- This pin is the only link between a vacuum lifter and the spool that sits in the crane's hook. If it comes out, the load falls.
- Two cheeks hold it, each 10 mm thick with a 20 mm reamed hole. Their inner faces are 50 mm apart and their outer faces 70 mm.
- Between them a spool 49 mm long with a 20 mm bore turns on it.
- Load 4.6 kN across the pin, at worst all at mid-span, with the jolts of crane work.
- It must come out with hand tools to change the spool, yet not work loose under swinging and vibration.
- Used outdoors. Yearly need: 300.

Losing the pin drops the load, so it is held in two ways. A 26 mm head stops it on one side. On the other an M16 thread takes a washer and a thin nut, and a split pin through a 4 mm cross hole, 13.5 mm beyond the cheek, blocks the nut.

The shank is 19.9 mm, a 0.1 mm slip fit, and runs the full 70 mm, so both cheeks bear on plain steel and not on thread. With the load at mid-span and supports at the cheeks' middles, 60 mm apart, bending is 4.6 kN × 60/4 = 69 N m, or 89 MPa. Mild steel would carry that. 42CrMo4 adds margin for jolts on a part with no backup.

The thread starts after a relief 4 mm wide and 13 mm in diameter, where the tool runs out. The pin is turned from bar, cross-drilled and zinc plated.

The part in build123d (millimetres):

```python
"""Eye pin."""

from build123d import *

TAPPED = {3: 0.5, 4: 0.7, 5: 0.8, 6: 1, 8: 1.25, 10: 1.5, 12: 1.75, 16: 2}  # metric coarse pitches
LEAD = 0.5  # lead-in chamfer
BAR = 50
EYE_T = 10
EYE_HOLE, EYE_PLAY, EYE_HEAD_D, EYE_HEAD_H, EYE_THREAD, EYE_THREAD_L, SPLIT_AT, SPLIT_D = 20, 0.1, 26, 3, 16, 20, 13.5, 4
EYE_RELIEF_D, EYE_RELIEF_W = 13, 4  # the thread runs out in it
EYE_GRIP = BAR + 2 * EYE_T
LOW = (Align.CENTER, Align.CENTER, Align.MIN)


def turned(*half_section):
    """Adds a body of revolution about z."""
    with BuildPart() as body:
        with BuildSketch(Plane.XZ):
            Polygon(*half_section, align=None)
        revolve(axis=Axis.Z)
    add(body.part)


def hole(at, into, d, depth, sink=0):
    """Cuts a hole from the point, with a 90 degree countersink of that diameter."""
    with Locations(Plane(at, z_dir=into)):
        Cylinder(d / 2, depth, align=LOW, mode=Mode.SUBTRACT)
        if sink:
            Cone(sink / 2, d / 2, (sink - d) / 2, align=LOW, mode=Mode.SUBTRACT)


r, end, tip = (EYE_HOLE - EYE_PLAY) / 2, EYE_GRIP + EYE_THREAD_L, 0.75 * TAPPED[EYE_THREAD]
with BuildPart() as pin:
    turned((0, -EYE_HEAD_H), (EYE_HEAD_D / 2 - LEAD, -EYE_HEAD_H), (EYE_HEAD_D / 2, LEAD - EYE_HEAD_H), (EYE_HEAD_D / 2, 0), (r, 0),
           (r, EYE_GRIP - LEAD), (r - LEAD, EYE_GRIP), (EYE_RELIEF_D / 2, EYE_GRIP), (EYE_RELIEF_D / 2, EYE_GRIP + EYE_RELIEF_W),
           (EYE_THREAD / 2, EYE_GRIP + EYE_RELIEF_W), (EYE_THREAD / 2, end - tip), (EYE_THREAD / 2 - tip, end), (0, end))  # M16
    hole((-r, 0, EYE_GRIP + SPLIT_AT), (1, 0, 0), SPLIT_D, 2 * r)

result = pin.part
```
